A glass pane lets the operator of a jig grinder see a rule below the table's front edge. This part keeps the pane in its frame.
- The frame's top is flat, 483 x 85.6 mm, and leans 11° to the front; its rear edge touches the table.
- The pane, 461 x 61 x 3 mm, lies flush in it, in sealant, centred in length and 12 mm from the rear edge.
- Outside the pane's recess the frame has 10 mm of solid aluminium at the ends and 11 mm at front and rear.
- The view through the frame is 453 x 51 mm and must stay free.
- The pane must be replaceable.
- Hands and dry grinding dust pass over it; nothing should catch.
- 120 a year are needed.

Because glass and frame are flush, a flat sheet can rest on both. It is laser-cut from 1.52 mm aluminium 5052-H32 and anodised; 120 a year would not repay a stamping tool.

The outside is 483 x 84.5 mm, which follows the frame but stays 0.5 mm off the table. The window in it is 457 x 57 mm. It overlaps the pane by 2 mm all round, enough to hold glass that is also bedded in sealant, and its edge stays 2 mm or more outside the free view.

Six M3 screws go into the frame's solid rims: two at the front, two at the rear and one at each end. At the ends they stand 5.5 mm from the outside, which leaves 3 mm of metal between the thread and the pane's recess. Undoing them bares the sealant round the pane; once this is cut, the pane comes out.

The outer corners are rounded by 1 mm and those of the window by 4 mm. The laser leaves the edges of the sheet sharp enough to catch a hand, so all are deburred and broken by 0.3 mm before the sheet is anodised. The program draws them square and gives the break as a note.

CAD program (OpenSCAD, mm):

```openscad
// Window bezel. Edges are drawn square: deburr and break all by 0.3 before anodising.

$fn = 96;

TABLE_L = 483;
PANE_Y = [-73, -12];
BEZEL_T = 1.52;
BEZEL_DEPTH = 85;
CLEARANCE = 3.4;  // M3
BEZEL_SCREWS = [
    for (x = [-75, 75], y = [-6, 6 - BEZEL_DEPTH]) [x, y],
    for (x = [-1, 1] * (TABLE_L / 2 - 5.5)) [x, -BEZEL_DEPTH / 2]
];
eps = 0.5;


module oblong(us, vs, r) {
    offset(r)
        offset(delta = -r)
            translate([us[0], vs[0]])
                square([us[1] - us[0], vs[1] - vs[0]]);
}


module block(xs, ys, zs, r) {
    translate([0, 0, zs[0]])
        linear_extrude(zs[1] - zs[0])
            oblong(xs, ys, r);
}


// Through holes of a set of screws.
module clearance(screws) {
    for (p = screws)
        translate([p[0], p[1], -eps])
            cylinder(d = CLEARANCE, h = BEZEL_T + 2 * eps);
}


module pane_opening(room, r) {
    block([-1, 1] * (TABLE_L / 2 - 11 + room),
          [PANE_Y[0] - room, PANE_Y[1] + room],
          [-eps, BEZEL_T + eps], r);
}


difference() {
    block([-1, 1] * TABLE_L / 2, [-BEZEL_DEPTH, -0.5], [0, BEZEL_T], r = 1);
    pane_opening(-2, r = 4);
    clearance(BEZEL_SCREWS);
}
```
